A target aircraft carries a smoke marker, 19 mm in diameter, up to 190 mm long and 0.15 kg, in each of four holders at its wingtips. The holder sits in two rubber-lined clips for 22 mm tube, centred 105 and 180 mm from its front end. A pointed nose with a 15 mm long plug closes that end, and a two-core lead of 2.5 mm enters from the wing side. Crews load the marker from behind and must be able to lock it in against 6 g. The marker gets hot, and the holder lives outdoors. That makes 400 a year.

The clips fix the outside at 22 mm and the marker needs 19 mm inside, so a stock 22 x 1 mm aluminium tube does the job with 0.5 mm of room all round. Metal also stands the marker's heat. It is sawn to 250 mm, drilled and anodised dark red; nothing needs machining from solid.

The lead's 5 mm hole lies 24 mm from the front, through the wing-side wall only. That is 6.5 mm behind the nose's plug, so the lead is not pinched. A 3.2 mm hole through both walls, 12 mm from the open end, takes a locking pin. At 6 g the marker pushes on it with only 9 N. About 210 mm remain between lead hole and pin, enough for the longest marker and its connection. But the pin locks the marker only rearward. Forward, with nothing in its way, even the longest would slide 31 mm to the nose's plug; after 20 mm it would reach the lead hole and crush the lead. So a sealed aluminium blind rivet, 3.2 x 6.5 mm, stops it. It is set after anodising in a 3.3 mm hole 43 mm from the front, in the wall away from the wing. Its smooth end stands at least 3 mm into the bore; the marker has 1 mm of play sideways, so at least 2 mm always catch it, 18 mm behind the lead hole. The lead and its connection pass beside the rivet. Even if the rivet's end swells to 5 mm, 190.9 mm remain between it and the pin for the longest marker. A shorter marker needs a piece of 19 x 1 mm tube ahead of it, as long as the difference. The outer edges are broken by 0.3 mm to spare hands and clips. Sharp edges on the lead hole, in a 1 mm wall, would chafe the lead as the aircraft shakes. So both are countersunk at least 0.3 mm deep before the tube is anodised, the inner one with a back-deburring tool. Where it passes, the lead wears a silicone sleeve, 4 mm outside and 20 mm long, stuck to it with silicone.

The part in OpenSCAD (millimetres):

```openscad
// Holder tube.

$fn = 96;

HOLDER_D = 22;
HOLDER_WALL = 1;
HOLDER_L = 250;
HOLDER_PORT = 24;
HOLDER_PORT_D = 5;
HOLDER_BREAK = 0.3;  // of the tubes' cut edges, and the least depth of the lead hole's countersinks
HOLDER_PIN = 12;
HOLDER_PIN_D = 3.2;
HOLDER_STOP = 43;  // a blind rivet keeps the marker off the lead
HOLDER_STOP_D = 3.3;

// A tube along z from 0.
module tube(d, wall, length, lead_in) {
    rotate_extrude()
        polygon([
            [d / 2 - wall, 0],
            [d / 2 - lead_in, 0],
            [d / 2, lead_in],
            [d / 2, length - lead_in],
            [d / 2 - lead_in, length],
            [d / 2 - wall, length]
        ]);
}

// The lead hole along z, with a countersink at each side of the wall.
module port() {
    r = HOLDER_PORT_D / 2;
    outer = sqrt(pow(HOLDER_D / 2, 2) - pow(r, 2)) - HOLDER_BREAK;
    inner = HOLDER_D / 2 - HOLDER_WALL + HOLDER_BREAK;
    rotate_extrude()
        polygon([
            [0, inner - 2],
            [r + 2, inner - 2],
            [r, inner],
            [r, outer],
            [r + 2, outer + 2],
            [0, outer + 2]
        ]);
}

difference() {
    tube(HOLDER_D, HOLDER_WALL, HOLDER_L, HOLDER_BREAK);
    translate([0, 0, HOLDER_PORT])
        rotate([0, 90, 0])
            port();
    translate([0, 0, HOLDER_L - HOLDER_PIN])
        rotate([0, 90, 0])
            cylinder(d = HOLDER_PIN_D, h = 2 * HOLDER_D, center = true);
    translate([0, 0, HOLDER_STOP])
        rotate([0, -90, 0])
            cylinder(d = HOLDER_STOP_D, h = HOLDER_D);
}
```
